A thermostat that cuts an oven's heaters senses through a phial, 6 mm in diameter and 70 mm long, lying on the chamber's flat back wall. If the phial lifts off, the cut-out comes too late. Design what holds it there.

- Press the phial on the wall with 20 to 40 N, and keep it from rolling.
- Datums: the wall's face and the phial's axis, which lies 3 mm above it.
- Two M4 studs stand 20 mm below the axis, 12 mm each side of the phial's middle. Their flanges are 9 mm across and 1 mm high.
- The nuts are 7 mm across flats.
- The wall ends 32 mm below the axis.
- The phial sees up to 280 °C, for years, with no retightening.
- It must come off with a spanner, for service from behind.
- Yearly need: 800.

A rigid strap would lose its grip as parts settle in the heat, so the clip is a leaf spring. It is cut from 0.5 mm stainless 17-7PH, a spring grade that needs no coating, bent in the cold-rolled state and then aged for an hour at 480 °C. That serves to about 340 °C. The commoner 301 strip keeps its spring only to about 250 °C, 30 °C short of what the phial sees, so the clip would slacken over the years.

The leaf is 31 mm wide. Its flat heel seats on the stud flanges, and a 90° V lies over the phial and stops it rolling. The two nuts grip only 7 mm of the leaf each. A plain leaf 40 mm wide, with its V formed 0.5 mm too low, would press with 28 N if it were held over its whole width, but with 10 N if only the gripped 14 mm carried it, so the 20 N asked would not be assured. A window therefore parts the leaf into two arms, each 7 mm wide and in line with its nut.

The V is formed 1.5 mm too low, so tightening the nuts bends the arms by that much. From the nuts' edge to the phial is 16.5 mm, which gives 3 × 203,000 × 0.146 × 1.5 / 16.5³ = 30 N. The nuts' round edge may let the arms bend from up to 0.8 mm further back, which leaves 26 N. Weigh the force of the first clips on a 6 mm bar, and trim the V until they press with 30 N.

At 30 N the stress at the nuts is 30 × 16.5 / (14 × 0.5² / 6) = 850 MPa. Aged 17-7PH yields at about 1,500 MPa.

With the nuts tight, the far end of the V stops about 3 mm above the wall, so all the force goes into the phial. The bends have a 2 mm inside radius, four times the thickness, to suit hard strip. The 5 mm holes leave 0.5 mm round each stud.

The part in FreeCAD (millimetres):

```python
"""Phial clip, of stainless 17-7PH, bent cold-rolled and then aged. A leaf with a V, laid over the phial. Its heel seats on the flanges of two studs, and tightening their nuts bends it by LEAF_NIP. Drawn as formed, before the nuts are tightened."""

import math
import FreeCAD as App
import Part
from FreeCAD import Vector

STUD_FLANGE = 1
STUD_HOLE = 5
BULB_D = 6
LEAF_W, LEAF_T, LEAF_R, LEAF_NIP, LEAF_ARM, LEAF_HEEL, LEAF_TOE, LEAF_STUD_PITCH = 31, 0.5, 2, 1.5, 20, 6, 5, 24
LEAF_WINDOW = (17, 12)  # leaves two arms, each as wide as its nut grips
LEAF_STUDS = [(x, -LEAF_ARM) for x in (-LEAF_STUD_PITCH / 2, LEAF_STUD_PITCH / 2)]


def outline(points):
    """A polygon in the YZ plane; a third number on a corner is its radius."""
    corners = [Vector(0, p[0], p[1]) for p in points]
    bends = []
    for k, corner in enumerate(corners):
        if len(points[k]) < 3:
            bends.append([corner])
            continue
        radius = points[k][2]
        back = (corners[k - 1] - corner).normalize()
        ahead = (corners[(k + 1) % len(corners)] - corner).normalize()
        half = back.getAngle(ahead) / 2
        start = corner + back * (radius / math.tan(half))
        middle = corner + (back + ahead).normalize() * (radius / math.sin(half) - radius)
        end = corner + ahead * (radius / math.tan(half))
        bends.append([start, middle, end])
    edges = []
    for k, bend in enumerate(bends):
        edges.append(Part.LineSegment(bends[k - 1][-1], bend[0]).toShape())
        if len(bend) == 3:
            edges.append(Part.Arc(*bend).toShape())
    return Part.Face(Part.Wire(edges))


def bent(points, t, r):
    """The section of a sheet along its middle line, with bends of inside radius r."""
    path = [Vector(0, y, z) for y, z in points]
    ways = [(b - a).normalize() for a, b in zip(path, path[1:])]
    sides = []
    for side in (1, -1):
        out = [Vector(0, -w.z, w.y) * (side * t / 2) for w in ways]
        first, last = path[0] + out[0], path[-1] + out[-1]
        edge = [(first.y, first.z)]
        for k in range(1, len(ways)):
            inside = ways[k - 1].cross(ways[k]).x * side > 0
            corner = path[k] + (out[k - 1] + out[k]) * (1 / (1 + ways[k - 1].dot(ways[k])))
            edge.append((corner.y, corner.z, r if inside else r + t))
        sides.append(edge + [(last.y, last.z)])
    return outline(sides[0] + sides[1][::-1])


heel, ridge = STUD_FLANGE + LEAF_T / 2, BULB_D / 2 + (BULB_D + LEAF_T) / math.sqrt(2) - LEAF_NIP
section = bent([(-LEAF_ARM - LEAF_HEEL, heel), (heel - ridge, heel), (0, ridge), (LEAF_TOE, ridge - LEAF_TOE)], LEAF_T, LEAF_R)
part = section.extrude(Vector(LEAF_W, 0, 0)).translated(Vector(-LEAF_W / 2, 0, 0))
for x, y in LEAF_STUDS:
    part = part.cut(Part.makeCylinder(STUD_HOLE / 2, LEAF_T, Vector(x, y, STUD_FLANGE)))
wide, long = LEAF_WINDOW
window = Part.makeBox(wide, long, LEAF_T, Vector(-wide / 2, -LEAF_ARM, STUD_FLANGE))
part = part.cut(window.makeFillet(LEAF_R, [edge for edge in window.Edges if edge.Length < 2 * LEAF_T]))  # its upright edges

result = part
Part.show(result)
```
